Between a servo and the shaft it turns, something must pass torque but no side load, since the two axes never line up perfectly. Design that floating piece.

- Servo side: two pins, 3 mm thick, on a 7 mm radius, opposite each other, standing out 4 mm
- Shaft side: the same, turned 90°
- Space between the two faces: 6.5 mm
- Surrounding bore: 29 mm
- Misalignment: up to 1 mm sideways
- Torque: 12 N m peak, reversing
- Play: at most 1° in all
- Grease-free, indoors; three per robot, 600 a year

Four pins at right angles call for an Oldham disc: each pair slides in its own slots, so offset is taken up without side force.

At 12 N m each pin pushes with 12 / (2 × 0.007) = 857 N. With the disc shifted fully away, about 1.7 mm of pin still bears between the chamfers, which makes some 170 MPa. C45, hardened, takes that and the rubbing.

The blank is turned, 25 across and 5 thick. That leaves 0.75 mm of float at each face, and 1 mm to the bore when the disc sits 1 mm off centre. The slots are milled 3.05 wide and let a pin move 1 mm each way. Their 0.05 mm play at radius 7 gives 0.4° per pair, 0.8° together. Chamfers of 0.5 lead the pins in.

The model, in FreeCAD:

```python
"""Coupling disc."""

import FreeCAD as App
import Part
from FreeCAD import Vector

DRIVE_PIN_R = 7
DISC_D = 25
DISC_T = 5
DISC_SLOT = 3.05
DISC_FLOAT = 1
LEAD_IN = 0.5


def turned(profile):
    """Revolves (diameter, z) corners about z."""
    points = [Vector(d / 2, 0, z) for d, z in profile]
    section = Part.Face(Part.makePolygon(points + points[:1]))
    return section.revolve(Vector(0, 0, 0), Vector(0, 0, 1), 360)


DISC = [(0, 0), (DISC_D - 1, 0), (DISC_D, LEAD_IN), (DISC_D, DISC_T - LEAD_IN), (DISC_D - 1, DISC_T), (0, DISC_T)]


def make_slot():
    """The slot on +x, through the disc."""
    r = DISC_SLOT / 2
    x0, x1 = DRIVE_PIN_R - DISC_FLOAT, DRIVE_PIN_R + DISC_FLOAT
    outline = Part.Wire([
        Part.LineSegment(Vector(x0, -r, 0), Vector(x1, -r, 0)).toShape(),
        Part.Arc(Vector(x1, -r, 0), Vector(x1 + r, 0, 0), Vector(x1, r, 0)).toShape(),
        Part.LineSegment(Vector(x1, r, 0), Vector(x0, r, 0)).toShape(),
        Part.Arc(Vector(x0, r, 0), Vector(x0 - r, 0, 0), Vector(x0, -r, 0)).toShape(),
    ])
    return Part.Face(outline).extrude(Vector(0, 0, DISC_T))


def make_coupling_disc():
    """The horn's pins slide in two of its slots, and the shaft's in the two across them."""
    disc = turned(DISC)
    slot = make_slot()
    for i in range(4):
        disc = disc.cut(slot.rotated(Vector(0, 0, 0), Vector(0, 0, 1), 90 * i))
    flats = [face for face in disc.Faces if isinstance(face.Surface, Part.Plane)]
    rims = [e for face in flats for wire in face.Wires if not wire.isSame(face.OuterWire) for e in wire.Edges]
    return disc.makeChamfer(LEAD_IN, rims)


result = make_coupling_disc()
Part.show(result)
```
